This tray carries the incubator's shaker in and out. Datum: centre line, front plane, floor's underside. Positions are x, distance back, height.

- Wall ledges: crests at x ±267, height 35; above, 45° flanks rise outwards to walls at ±275. Glued-on glides, 1 x 7 x 330 mm, run there, tops at x ±270.5, height 42.4.
- Wall bumps hold it down; 45° undersides rise from 56.
- Drive: M5 at (±110, 88.5), (±45, 223.5), over two welded beams.
- Cover at height 41; M4 clinch nuts at (0 and ±190, 19), (±150, 342).
- Lock cams sweep 20.5 mm round x ±252, height 29, to 7 mm back.
- Rear plane 352: buffers push 40 N each at x ±200, height 24; 30 x 14 mm plug at x 160, height 20.

Load: 25.5 kg, plus 50 N circling at 5 Hz. Spills drain to a pan reaching x ±258. 100 °C, ethanol; 600 a year.

The tray hangs by its rims, each carrying 25.5 × 9.81/2 = 125 N. The side walls stand 531 mm apart, 1.5 mm inside the ledges' crests, then flare out at 45° to lie on the ledges' flanks with the glides between. Above that they rise to 56 mm, 1.5 mm under the bumps, so the tray can't tip when half drawn. The rims' ends are chamfered 5 mm to find their way under.

The front and rear walls are only 450 mm wide. At the front that clears the swinging cams by 6.5 mm, and the sides start 4 mm behind them. Both walls turn in at 41 mm height, by 27 and 18 mm, as the cover's seat.

Six slots of 40 x 8 mm along the sides, and a hole under the motor, let spills fall into the pan.

It is 1.52 mm stainless 304, laser-cut and folded, which stands heat and media uncoated and needs no press tool.

The model, in CadQuery:

```python
"""Tray. Its flared rims slide on glides on the flanks of the lowest ledges, and rise to just under the anti-tilt bumps. The origin is on the centre line, under its floor, 112 mm in front of its front plane."""

from itertools import pairwise, product as grid
from math import sqrt, tan
import cadquery as cq

STOUT = 1.52
WIDTH = 700
FOOT_H = 20
MID = FOOT_H + WIDTH / 2
CHAMBER = 550
WALL_X = CHAMBER / 2
LEDGE_Z = 181
LEDGE_H = 8
LEDGE_TOP = 5
BUMP_UP = 33
BUMP_TOP = 8
CREST_X = WALL_X - LEDGE_H
CONNECTOR_AT = (160, 166 - MID)
CONNECTOR = (30, 14)
TABLE_Y = 293
THROW = 12.5  # half the 25 orbit
TRAY_Z, TRAY_H, TRAY_X, TRAY_FRONT, TRAY_BACK = 146, 41, 265.5, 112, 464
GLIDE_T = 1
TRAY_SCREWS = [*grid((-190, 0, 190), (131,)), *grid((-150, 150), (TRAY_BACK - 10,))]
CAM_T = 7
CAM_Y = TRAY_FRONT
SIDE_Y = CAM_Y + CAM_T + 4
CRANK_Y = TABLE_Y - THROW
MOTOR_AT = (0, -110)
BASE_SCREWS = [(-110, -80), (110, -80), (-45, 55), (45, 55)]
BEAM_YS = sorted({CRANK_Y + y for _, y in BASE_SCREWS})


def folded(workplane, points, t):
    """The section of a sheet that lies to the left of a line of points; the inside radius of its bends is t."""
    points, left = [cq.Vector(*p) for p in points], cq.Vector(0, 0, 1).cross
    ways = [(b - a).normalized() for a, b in pairwise(points)]
    skins = []
    for skin in (0, t):
        line = [points[0] + left(ways[0]) * skin]
        for corner, (a, b) in zip(points[1:], pairwise(ways)):
            setback = (t + t * (a.cross(b).z > 0)) * tan(a.getAngle(b) / 2)
            line.append(corner - a * setback + left(a) * skin)
            line.append(corner + b * setback + left(b) * skin)
        line.append(points[-1] + left(ways[-1]) * skin)
        skins.append([(p.x, p.y) for p in line])

    section = workplane.moveTo(*skins[1][0])
    for line in (skins[0], skins[1][::-1]):
        section = section.lineTo(*line[0]).lineTo(*line[1])
        for bend_end, leg_end in zip(line[2::2], line[3::2]):
            section = section.tangentArcPoint(bend_end, relative=False).lineTo(*leg_end)
    return section.close()


def holes(places, d, z, depth):
    """Cutters for holes along z, a depth each way from z."""
    return cq.Workplane(origin=(0, 0, z)).pushPoints(places).circle(d / 2).extrude(depth, both=True)


def moved(places, by):
    return [(x + by[0], y + by[1]) for x, y in places]


MOTOR_XY = (MOTOR_AT[0], CRANK_Y + MOTOR_AT[1])

flare, play = LEDGE_Z + LEDGE_TOP / 2 + GLIDE_T * sqrt(2) - CREST_X - TRAY_Z, 1.5
x = WALL_X - play
side = [(TRAY_X, 0), (TRAY_X, TRAY_X + flare), (x, x + flare), (x, LEDGE_Z + BUMP_UP - BUMP_TOP / 2 - LEDGE_H - TRAY_Z)]
start, end = SIDE_Y, TRAY_BACK - 2 * STOUT

tray = (
    folded(cq.Workplane("XZ", origin=(0, end, 0)), [(-x, z) for x, z in reversed(side)] + side, STOUT)
    .extrude(end - start)
    .edges("|X").edges(">Z").chamfer(5)  # lead-ins under the bumps
)
ends = folded(
    cq.Workplane("YZ"),
    [(TRAY_FRONT + 27, TRAY_H), (TRAY_FRONT, TRAY_H), (TRAY_FRONT, 0), (TRAY_BACK, 0), (TRAY_BACK, TRAY_H), (TRAY_BACK - 18, TRAY_H)],
    STOUT,
).extrude(450 / 2, both=True)

# drains under the cover's edges and the motor
drains = (
    cq.Workplane(origin=(0, sum(BEAM_YS) / 2, 0))
    .rarray(2 * TRAY_X - 26, BEAM_YS[1] - BEAM_YS[0] - 20, 2, 3)
    .slot2D(40, 8, 90)
    .extrude(STOUT)
)
motor_drain = cq.Workplane().center(*MOTOR_XY).circle(4).extrude(STOUT)

connector = (
    cq.Workplane("XZ", origin=(0, TRAY_BACK, 0))
    .center(CONNECTOR_AT[0], CONNECTOR_AT[1] + MID - TRAY_Z)
    .rect(*CONNECTOR)
    .extrude(STOUT)
)

result = (
    tray.union(ends)
    .cut(holes(TRAY_SCREWS, 5.4, TRAY_H, 3))
    .cut(holes(moved(BASE_SCREWS, (0, CRANK_Y)), 5.5, 0, 3))
    .cut(drains)
    .cut(motor_drain)
    .cut(connector)
)
```
